Six small compensators on each vehicle keep oil-filled housings slightly above the sea's pressure. In each, a spring pushes a piston against a rolling diaphragm. I need the piston, 48 a year.

The datum is the plane where the diaphragm's rim is clamped. The bore is 110 mm, in an acetal body. The diaphragm is made for a 100 mm piston and folds in the gap between. The piston's crown must travel from 50 mm above the datum to 50 mm below it, where the piston comes to rest on a floor 115 mm below the datum.

The spring stands underneath. It is 80 mm across and widens to as much as 81.3 mm when pressed. It must stay centred and have room to work.

Pressure across the piston is at most 0.7 bar, 600 N. The spring's side is full of sea water, down to 3,000 m and near freezing.

The load is small, but the piston sits in sea water and slides on a bore without grease. Acetal does not corrode, and 48 a year are quickly turned from bar. On the acetal bore it wears faster than it would on metal, but the light load and a few slow strokes a dive ask little of it.

The skirt is 100 mm across, which leaves the diaphragm its 5 mm gap to fold in. The crown's edge is rounded to 4 mm so that it does not crease the fabric.

The piston is 89 mm long. Its lowest 30 mm widen to 109.4 mm. This collar centres its foot in the bore with 0.3 mm all round; the diaphragm's fold stays above it. The collar also keeps the piston from tilting: the lean ends at about 1.3°, which takes 1.6 mm of the 5 mm gap. A floor at 115 mm leaves room for only 65 mm of piston and 6 mm of collar. Corner to corner, so short a collar measures 109.6 mm, 0.4 mm less than the bore, and the piston could lean until its skirt pinched the diaphragm.

I therefore ask the body's designer to sink the floor to 139 mm below the datum, and the spring's seat by the same 24 mm. On a floor at 115 mm this piston would stop with its crown 26 mm below the datum, not 50 mm. The body grows downward by 24 mm too, so on each side of the vehicle the drain hose of the upper bow thruster, which passes under the compensators, must be laid 30 mm lower.

The spring stands in a pocket of 84 mm. Pressed, it measures 81.3 mm, and cold and pressure shrink the pocket by about 0.3 mm, so it never jams. The walls are then 8 mm thick. A crown of 10 mm would be strong enough; it is 34 mm thick to make up for the lower seat, so the spring keeps its length and its force. Putting the spring inside the skirt also keeps the compensator short.

CAD program (build123d, mm):

```python
"""Compensator piston, crown up. The origin is the middle of the crown's top, which travels 50 mm to each side of the brief's datum."""

from build123d import *

COMP_BORE = 55
COMP_SKIRT_R = 50
COMP_SKIRT_L = 89  # for a floor 139 mm below the datum
COMP_COLLAR_L = 30  # a short collar would let the piston lean and pinch the diaphragm
COMP_CROWN_T = 34  # keeps the spring's length over its lower seat
SPRING_D = 80
SPRING_SEAT_R = SPRING_D / 2 + 2  # the coils widen as the spring is pressed
COMP_PISTON = [(0, 0), (COMP_SKIRT_R, 0, 4), (COMP_SKIRT_R, COMP_COLLAR_L - COMP_SKIRT_L), (COMP_BORE - 0.3, COMP_COLLAR_L - COMP_SKIRT_L, -1), (COMP_BORE - 0.3, -COMP_SKIRT_L, -1),
               (SPRING_SEAT_R, -COMP_SKIRT_L, -1), (SPRING_SEAT_R, -COMP_CROWN_T), (0, -COMP_CROWN_T)]


def outline(points, plane=Plane.XY):
    """A closed outline. A third number rounds that corner or, if negative, chamfers it."""
    with BuildSketch(plane) as sketch:
        Polygon(*[p[:2] for p in points], align=None)
        for x, y, size in [p for p in points if len(p) == 3]:
            corner = sketch.vertices().sort_by_distance((x, y, 0))[0]
            fillet(corner, size) if size > 0 else chamfer(corner, -size)
    return sketch.sketch


def half_section(profile):
    return outline(profile, Plane.XZ)


profile = COMP_PISTON

with BuildPart() as part:
    revolve(half_section(profile), Axis.Z)

result = part.part
```
